Please design the piece that keeps a drone's battery from sliding forward into the video transmitter.

The battery weighs 860 g and is 65 mm wide and 44 mm high; its underside lies 1 mm above the bay's floor. In a rough landing it pushes forward at 5 g, which is 42 N. Ignore the straps. Between the battery's front face and the transmitter there are 3 mm.

The floor is 2 mm thick. It has two slots in that gap, each 12.3 mm wide and 2.3 mm long, centred 20 mm either side of the middle. The bay's foam walls stand 40 mm from the middle on each side.

The transmitter is fitted and removed over the top of your piece with the battery out, so stay under 20 mm above the floor. The bay is dry. We build 2,000 aircraft a year and would rather not pay for a tool.

A flat piece fits a 3 mm gap, and with no money for a tool it should come straight from sheet. I cut it by laser from 2 mm birch plywood, which leaves 1 mm of the gap free.

Two tenons, 12 mm wide and 2 mm deep, drop into the floor's slots and are glued. They end flush with the floor's underside. Above the floor the stop is 14 mm high, so it meets the lowest 13 mm of the battery and the transmitter still lifts over it.

The battery's centre is 23 mm above the floor, higher than the stop, so at worst it tips forward and bears on the stop's top edge, 14 mm up: 42 x 14 = 588 N mm. Two tenons of 12 x 2 mm have a section modulus of 16 mm³, so they see about 37 MPa even if nothing else helps. Thin birch plywood bears about 60 MPa along its face grain but under 20 MPa across it, so cut the piece with the face grain running up it, into the tenons. The piece is also 78 mm wide, within about 1 mm of each foam wall, and a bead of glue ties its ends there. The upper corners have 1.5 mm radii.

The model, in build123d:

```python
"""Battery stop. Keeps the pack off the video unit; its ends are bonded to the bay's walls. Drawn lying flat: Y points up from the floor's underside, so the floor's top is at y = 2, and Z is the thickness."""

from build123d import *

PLY = 2.0
STOP_HIGH = 14
TENON_X = 20
TENON_W = 12


def outline(points, radius=0.0, plane=Plane.XY):
    """A polygon with rounded corners; a third number is that corner's own radius."""
    area = sum(a[0] * b[1] - b[0] * a[1] for a, b in zip(points, [*points[1:], points[0]]))
    points = list(points) if area > 0 else list(points)[::-1]
    with BuildSketch(plane) as sketch:
        Polygon(*[p[:2] for p in points], align=None)
        for p in points:
            if r := (p[2] if len(p) > 2 else radius):
                fillet(sketch.vertices().sort_by_distance((p[0], p[1], 0))[0], r)
    return sketch.sketch


def both_sides(points):
    """Half an outline, completed by its mirror image."""
    return [*points, *[(-p[0], *p[1:]) for p in points[::-1] if p[0]]]


def tenons():
    """The right half of the lower edge of a plywood piece that stands in the battery floor."""
    return [(TENON_X - TENON_W / 2, PLY), (TENON_X - TENON_W / 2, 0), (TENON_X + TENON_W / 2, 0), (TENON_X + TENON_W / 2, PLY)]


with BuildPart() as stop:
    extrude(outline(both_sides([*tenons(), (39, PLY), (39.2, PLY + STOP_HIGH, 1.5)])), PLY)

result = stop.part
```
